We need the moving conductor of a vacuum switch: 250 A, below 2.5 A/mm². Distances run outward from the seat of its contact.

- Contact: recess 8 mm across, 1 mm deep.
- Steel cup, 14 mm hole, floor from 7.5 to 7.9 mm. It opens outward and is 31 mm across inside, with a corner radius of 2.1 mm at the floor.
- Bellows: 29.5 mm outside, 21.5 mm inside, with a 1.5 mm cuff. It starts at 10.4 mm and needs a vacuum-tight seat.
- Plastic guide from 20.3 to 40.3 mm: bore 17.1 mm, with two opposed keys 2.95 mm wide that reach in to a radius of 6.8 mm. The stem must stop against its inner end after 3 mm of outward travel.
- Outside: a clamp 10 mm wide on 17 mm round, and an M8 x 1.25 rod 12 mm deep, tightened to 10 N m. The end lies at 53.8 mm.

The contacts press with 95 N, and a fitter needs a way to hold the stem. It is brazed in a vacuum furnace; 60,000 a year.

One piece of oxygen-free copper carries the current and closes the vacuum, with no joint along it.

The neck is 13.8 mm, so the cup slides on. It is the narrowest section: 150 mm², or 1.7 A/mm². A flange 30 mm across and 2.5 mm thick supports the cup on one side and the whole end of the bellows on the other. A 21.3 mm spigot centres the cuff.

A 19.5 mm step ends at 17.3 mm, 3 mm short of the guide, and is the stop. Beyond it the stem is 17 mm.

Two keyways, 3 mm wide and 2 mm deep, take the guide's keys and a fitter's fork. They are open at the end and run on into the step, so the keys clear the rising floor of the cutter's run-out even at the stop.

The thread is 14 mm deep in a hole drilled to 18 mm. Soft copper sees about 25 MPa of shear there, close to yield, so this needs a test.

A headed blank saves turning the flange from solid bar.

CAD program (CadQuery, mm):

```python
"""Moving stem."""

import cadquery as cq

BRAZE_PLAY = 0.2  # on the diameter of a brazed socket
EDGE = 0.3
POST_L = 8.5
CAN_L = 15.5
PLATE_RIM = 2.4
CERAMIC_L = 27
FOIL_T = 0.1
SHIELD_T = 0.5
CAP_H = 7
CAP_T = 0.7
COLLAR_H = 3.2
CONTACT_T = 3.5
SPIGOT_D, SPIGOT_L = 8, 1  # centres a contact
STROKE = 3
BELLOWS_BORE = 21.5
BELLOWS_L = 26
CUFF_L = 1.5  # its ends are brazed over spigots on stem and collar
STEM_D, STEM_OUT, STEM_R = 17, 13.5, 0.8
STEM_NECK_D, STOP_D = 14, 19.5
STEM_FLANGE_D, STEM_FLANGE_T, STEM_FLANGE_R = 30, 2.5, 2  # takes the whole end of the bellows
ROD_D = 8
ROD_DEPTH = 14
ROD_DRILL = 6.8
ROD_DRILL_DEPTH = 18
KEYWAY_W, KEYWAY_DEPTH, KEYWAY_R = 3, 2, 6.5  # two, opposed, with the radius of their run-out
GUIDE_L = 20
CAN_END = PLATE_RIM + CAN_L
CERAMIC_AT = CAN_END + SHIELD_T + FOIL_T
CAP_AT = CERAMIC_AT + CERAMIC_L + FOIL_T
COLLAR_AT = CAP_AT + CAP_H
COLLAR_END = COLLAR_AT + COLLAR_H
STEM_END = COLLAR_END + STEM_OUT
STEM_AT = POST_L + 2 * CONTACT_T
BELLOWS_AT = COLLAR_AT - CAP_T - BELLOWS_L
STEM_L = STEM_END - STEM_AT
STEM_NECK_L = BELLOWS_AT - STEM_FLANGE_T - STEM_AT
BELLOWS_SEAT = STEM_NECK_L + STEM_FLANGE_T
STOP_L = COLLAR_END - GUIDE_L - STROKE - STEM_AT
KEYWAY_L = STEM_L - STOP_L - 1  # at full depth
KEYWAY_FLOOR = STEM_D / 2 - KEYWAY_DEPTH


def revolved(*corners):
    """A body of revolution about z through corners (diameter, z)."""
    points = [(0, corners[0][1]), *[(d / 2, z) for d, z in corners], (0, corners[-1][1])]
    return cq.Workplane("XZ").polyline(points).close().revolve(360, (0, 0), (0, 1))


stem = (
    revolved((STEM_NECK_D - BRAZE_PLAY, 0), (STEM_NECK_D - BRAZE_PLAY, STEM_NECK_L),
             (STEM_FLANGE_D, STEM_NECK_L), (STEM_FLANGE_D, BELLOWS_SEAT),
             (BELLOWS_BORE - BRAZE_PLAY, BELLOWS_SEAT), (BELLOWS_BORE - BRAZE_PLAY, BELLOWS_SEAT + CUFF_L),
             (STOP_D, BELLOWS_SEAT + CUFF_L), (STOP_D, STOP_L), (STEM_D, STOP_L), (STEM_D, STEM_L))
    .edges(cq.selectors.RadiusNthSelector(-1)).edges("<Z").fillet(STEM_FLANGE_R)
    .faces(">Z").edges().fillet(STEM_R)
    .faces("<Z").workplane(origin=(0, 0, 0))
    .circle((SPIGOT_D - BRAZE_PLAY) / 2).extrude(SPIGOT_L - BRAZE_PLAY)
    .faces(">Z").workplane(origin=(0, 0, 0)).hole(ROD_DRILL, ROD_DRILL_DEPTH)
    .faces(">Z").workplane(origin=(0, 0, 0)).cskHole(ROD_D, ROD_D + 2 * EDGE, 90, ROD_DEPTH)
)

keyways = (
    cq.Workplane("YZ", origin=(0, 0, STEM_L))
    .rarray(2 * (KEYWAY_FLOOR + KEYWAY_R), 1, 2, 1)
    .slot2D(2 * KEYWAY_L + 2 * KEYWAY_R, 2 * KEYWAY_R, 90)
    .extrude(KEYWAY_W / 2, both=True)
)

result = stem.cut(keyways)
```
